- Carries a hand knob's turn to the pinion that lifts a camera.
- Datum: the carriage's middle, x along the shaft toward the knob.
- Two plastic bushes, bore 10 mm: x -26 to -16 and 16 to 26, flanges outward.
- Pinion: bore 10, x -12 to 4, with an M4 set screw at x -8.
- Knob: bore 10, x 26.2 to 60, with an M5 set screw at x 43, on the same side.
- The shaft goes in from the knob's side, through bushes and pinion, and must not creep out either way.
- Worst load: 1.4 N m, and 132 N across at the pinion, if someone leans on the unlocked camera.
- Indoors, no greasing; 60 a year.

Plastic bushes want a smooth shaft that doesn't rust, so I choose 303 stainless, which turns well and needs no coating that would change the fit. At 9.96 mm it slides through all the 10 mm bores. Strength isn't the question: the bushes' middles are 42 mm apart, so 132 N midway bends the shaft with 132 x 42 / 4 = 1390 N mm, or about 14 MPa, and the turn of 1.4 N m adds 7 MPa of shear. Together that is about 19 MPa, and 303 yields at about 200. The circlip's groove lies outside the bushes and carries neither.

The shaft runs from x -30 to 54 and ends 6 mm inside the knob. A groove 9.6 mm in diameter and 1.1 wide begins at x -26, right outside the left bush's flange. A circlip there stops it one way, and the knob against the right flange stops it the other.

Each set screw gets a flat 8 mm long, at x -8 and 43, milled in one set-up so that both face the same way. The flats lie 4.2 mm from the axis, so a burr raised by a screw stays below the round surface and the shaft still draws out through pinion and bush. The ends are chamfered 0.5.

The part in CadQuery (millimetres):

```python
"""Pinion shaft. Along z, with z = 0 at the carriage's middle and the flats on +x."""

import cadquery as cq

LEAD_IN = 0.5
PINION_B = 8
PINION_HUB_L = 8
SHAFT_D, SHAFT_PLAY, SHAFT_X0, SHAFT_X1, SHAFT_FLAT = 10, 0.04, -30, 54, 0.8
SHAFT_GROOVE, SHAFT_FLAT_L = (9.6, 1.1), 8  # for a DIN 471 circlip
BUSH_FLANGE_T = 1
KNOB_SCREW_X = 43
CARRIAGE_W = 50
SHAFT_FLATS = (-(PINION_B + PINION_HUB_L) / 2, KNOB_SCREW_X)
SHAFT_GROOVE_X = -CARRIAGE_W / 2 - BUSH_FLANGE_T

r = (SHAFT_D - SHAFT_PLAY) / 2
shaft = (
    cq.Workplane("XY", origin=(0, 0, SHAFT_X0))
    .circle(r)
    .extrude(SHAFT_X1 - SHAFT_X0)
    .edges("%CIRCLE")
    .chamfer(LEAD_IN)
)
groove = (
    cq.Workplane("XY", origin=(0, 0, SHAFT_GROOVE_X))
    .circle(SHAFT_D)
    .circle(SHAFT_GROOVE[0] / 2)
    .extrude(-SHAFT_GROOVE[1])
)
flats = (
    cq.Workplane("XY")
    .pushPoints([(SHAFT_D / 2, 0, z) for z in SHAFT_FLATS])
    .box(2 * SHAFT_FLAT, SHAFT_D, SHAFT_FLAT_L)
)

result = shaft.cut(groove).cut(flats)
```
